- Stands inside an oil separator, carries its filter element and spreads the gas into it.
- Datum: the floor of a round recess in the separator's base, 25.25 mm across and 3 deep. The core stands in it, and gas rises from a hole beneath.
- The element is a glass-fibre sleeve with a 25 mm bore, fitted from z = 35 to z = 233. Gas must pass through it from inside to outside.
- A ring with a 25.2 mm hole seals its lower end. A flat disc on top of the core seals the upper end.
- Flow: 0.41 L/s of helium with oil mist, at about 18 bar and 40 °C.
- Base, ring and disc are stainless steel; their joints to the core must stay tight for good.
- 300 a year.

Joints that stay tight for good are best welded, and the neighbours are stainless steel, so the core is a length of 304 tube, 25 mm outside with a 2 mm wall. It is sawn to 233 mm, which puts its end level with the top of the element.

Nine 6 mm holes are drilled right across, 20 mm apart and in turn along two directions, which makes 18 openings. Their 509 mm² exceeds the bore's 346 mm², so the holes don't throttle the flow; gas passes them at about 0.8 m/s.

The lowest hole's edge is 15 mm above the element's lower end and the highest 17 mm below its top. Gas therefore has to go through the fibre and can't slip out past the end seals. One drill and a simple jig do all the holes.

The part in build123d (millimetres):

```python
"""Element core."""

from build123d import *

UP = (0, 0, 1)
REAR = (0, 1, 0)
RIGHT = (1, 0, 0)
VESSEL_WALL = 2
SEPARATOR_BASE = 19
CORE_D = 25
ELEMENT_Z = 54
ELEMENT_L = 198
CORE_L, CORE_HOLE, CORE_PITCH = ELEMENT_Z + ELEMENT_L - SEPARATOR_BASE, 6, 20
CORE_HOLES = [(CORE_L - k * CORE_PITCH, (RIGHT, REAR)[k % 2]) for k in range(1, round(ELEMENT_L / CORE_PITCH))]


def at(x, y, z, axis=UP, across=None):
    """A place whose z points along axis and whose x points along across."""
    return Location(Plane((x, y, z), x_dir=across or (REAR if axis[0] else RIGHT), z_dir=axis))


def rod(d, z0, z1, places=((0, 0),), mode=Mode.ADD):
    with Locations(*places), Locations((0, 0, (z0 + z1) / 2)):
        Cylinder(d / 2, abs(z1 - z0), mode=mode)


def bore(d, z0, z1, places=((0, 0),)):
    rod(d, z0, z1, places, Mode.SUBTRACT)


with BuildPart() as core:
    rod(CORE_D, 0, CORE_L)
    bore(CORE_D - 2 * VESSEL_WALL, 0, CORE_L)
    bore(CORE_HOLE, -CORE_D, CORE_D, [at(0, 0, z, way) for z, way in CORE_HOLES])

result = core.part
```
